Two wheels turn side by side and throw a table tennis ball that is pushed in between them. Design their tread.

The wheels' axes are 90 mm apart. The balls are 39.5 to 40.6 mm across, weigh 2.7 g and must be gripped over that whole range without being crushed. Your part goes on a polypropylene rim, 12 mm wide, 46 mm across at its middle and 45.2 mm at its edges. The housing's wall leaves 29 mm of radius round each axis, and the roof and floor of the muzzle leave 28.1 mm. Where the balls come in, the ledges under the waiting ball and the spring that holds it back reach in to 27.3 mm from an axis.

Speed goes up to 11,500 rpm, and the wheels may differ in speed to give spin, so the ball sometimes slides on the tread. Marks on balls, and anything that makes the tread uneven, are complaints we want to avoid. The yearly need is 40,000.

Grip comes from how far the gap is under the ball's size. At 52 mm outside, two wheels leave 90 − 52 = 38 mm. The smallest ball is then squeezed by 1.5 mm and the largest by 2.6 mm, shared by both sides. The tyre is 3 mm thick at its middle. It clears the housing's wall by 3 mm, the muzzle's roof and floor by 28.1 − 26 = 2.1 mm, and the ledges and the ball spring by at least 27.3 − 26 = 1.3 mm.

I mould a soft TPE straight onto the polypropylene rim. It bonds there, and the rim's crown keys it sideways. At full speed the tyre pulls outward with about 0.11 MPa (1,000 kg/m³ × 3 mm × 24.5 mm × 1,204² s⁻²), which the bond has to hold. A separate stretched ring would need glue or could creep.

The tread is one smooth crown, 0.2 mm lower at the edges, with no pattern. The mould parts and is gated on a side face, so neither seam nor gate mark touches a ball.

The model, in FreeCAD:

```python
"""Tyre. The tread is one smooth crown; the mould's seam and gate lie on a side face."""

import FreeCAD as App
import Part
from FreeCAD import Vector

WHEEL_D = 52
WHEEL_W = 12
HUB_D = 46
TYRE_CROWN = 0.2


def wheel_rim():
    """The hub's outside, crowned so that it draws both ways and keys the tyre."""
    return [
        Vector(HUB_D / 2 - 0.4, 0, WHEEL_W / 2),
        Vector(HUB_D / 2, 0, 0),
        Vector(HUB_D / 2 - 0.4, 0, -WHEEL_W / 2),
    ]


edge, half = WHEEL_D / 2 - TYRE_CROWN, WHEEL_W / 2
bottom, top = Vector(edge, 0, -half), Vector(edge, 0, half)
tread = Part.Arc(bottom, Vector(WHEEL_D / 2, 0, 0), top).toShape()
sides = Part.makePolygon([top] + wheel_rim() + [bottom])
profile = Part.Face(Part.Wire([tread] + sides.Edges))
tyre = profile.revolve(Vector(0, 0, 0), Vector(0, 0, 1), 360)

result = tyre
Part.show(result)
```
